This piece sits in the wall of a ball nut, lifts each ball over the shaft's crest and sets it back one lead. Datum: the nut's axis, with the piece centred at angle 0 and z 0.

- Slot in the nut: 13 x 5.5 mm with round ends, 60 degrees to the axis against the groove's slant, open from the bore (8.5 mm radius) to the barrel (14 mm). The piece goes in from the bore.
- Bracket: surrounds the barrel, so nothing may pass 14 mm radius.
- Nut groove: 5 mm lead, right hand, for balls centred at 8.1 mm radius; it crosses angle 0 at z +2.5 and -2.5 mm. Its turns carry on unused past the ball path.
- Shaft: crest at 8.0 mm radius, turning at up to 3,000 rpm.
- Balls: 3.175 mm, pushing outward as they turn in.
- The slot must hold grease.
- 80,000 a year.

An S-shaped channel in a piece 13 mm long is slow to mill, and 80,000 a year pays for a mould. I choose metal injection moulding in 17-4PH, hardened against the balls' wear.

The channel is 3.35 mm wide and lifts the ball 1.7 mm, so its underside clears the crest by 0.21 mm. It is open toward the shaft, and the core pulls straight out. The flat back lies at 12.4 mm, its ends 0.3 mm inside the barrel, and leaves 0.93 mm over the channel, or 0.63 mm under the small dimple in its middle.

Two lugs with the ball's radius seat in the unused groove and stop the piece from being pushed outward. The sides have half a degree of draft and start 0.05 mm clear of the slot; epoxy fills that gap and seals it. The inner face has a radius of 8.3 mm, 0.3 mm off the shaft, and a flat blunts the thin horns at its ends.

The part in CadQuery (millimetres):

```python
"""Deflector."""

from math import cos, pi, radians, sin
import cadquery as cq

LEAD = 5
BALL_D = 3.175
PITCH_D = 16.2
PITCH_R = PITCH_D / 2
SLOT_L = 13
SLOT_W = 5.5
SLOT_SLANT = 60
BACK_AT = 12.4
DIMPLE_D, DIMPLE_L = 1.4, 0.3
FACE_R, FOOT_AT, DRAFT = 8.3, 7, 0.5  # the face toward the shaft, and the flat that blunts its four horns
BOND_GAP = 0.05  # for epoxy, all round in the slot
CHANNEL_D, CHANNEL_LIFT, CHANNEL_ANGLE = 3.35, 1.7, 36
SKIRT_L, SKIRT_FLARE = 2.5, 0.1  # drafted sides under the channel and the lugs
LUG_R, LUG_ANGLE = BALL_D / 2, 14


def radial(angle, z, radius):
    """A plane that faces outward at that angle, with its x along the axis."""
    out = cq.Vector(cos(radians(angle)), sin(radians(angle)), 0)
    return cq.Plane(origin=out * radius + cq.Vector(0, 0, z), xDir=(0, 0, 1), normal=out)


def on_helix(angle, z, radius=PITCH_R):
    """A point of the helix that crosses +x at z."""
    return radial(angle, z + LEAD * angle / 360, radius).origin


def ball_path(angle):
    """A ball's centre: in the deflector, about angle 0, it rises over the crest and steps back one lead."""
    s = max(-1, min(1, angle / CHANNEL_ANGLE))
    return on_helix(angle, -LEAD / 2 * sin(s * pi / 2), PITCH_R + CHANNEL_LIFT * (1 - s * s) ** 1.5)


def channel():
    """The S-shaped return channel: an arch over the ball's path, open toward the shaft."""
    r = CHANNEL_D / 2
    sections = []
    for angle in [CHANNEL_ANGLE * k / 8 for k in range(-12, 13)]:
        along = ball_path(angle + 1) - ball_path(angle - 1)
        plane = cq.Plane(origin=ball_path(angle), xDir=along.cross(cq.Vector(1, 0, 0)), normal=along)
        section = (
            cq.Workplane(plane)
            .moveTo(-r, 0)
            .threePointArc((0, -r), (r, 0))
            .lineTo(r + SKIRT_FLARE, SKIRT_L)
            .lineTo(-r - SKIRT_FLARE, SKIRT_L)
            .close()
        )
        sections.append(section.val())
    return cq.Workplane(obj=cq.Solid.makeLoft(sections))


def deflector_body():
    """The drafted plug, with two lugs that seat like balls in the unused turns of the nut's groove."""
    body = (
        cq.Workplane(radial(0, 0, FOOT_AT))
        .slot2D(SLOT_L - 2 * BOND_GAP, SLOT_W - 2 * BOND_GAP, SLOT_SLANT)
        .extrude(BACK_AT - FOOT_AT, taper=DRAFT)
    )
    for seat in (on_helix(LUG_ANGLE, LEAD / 2), on_helix(-LUG_ANGLE, -LEAD / 2)):
        lug = (
            cq.Workplane("XY", origin=seat)
            .moveTo(LUG_R, 0)
            .threePointArc((LUG_R * cos(pi / 4), LUG_R * sin(pi / 4)), (0, LUG_R))
            .lineTo(-SKIRT_L, LUG_R + SKIRT_FLARE)
            .lineTo(-SKIRT_L, 0)
            .close()
            .revolve(360, (0, 0, 0), (1, 0, 0))
        )
        body = body.union(lug)
    dimple = cq.Workplane(radial(0, 0, BACK_AT)).circle(DIMPLE_D / 2).extrude(-DIMPLE_L)
    return body.cut(dimple)


shaft_side = cq.Workplane("XY").cylinder(2 * SLOT_L, FACE_R).rotate((0, 0, 0), (0, 0, 1), 180)

result = deflector_body().cut(shaft_side).cut(channel())
```
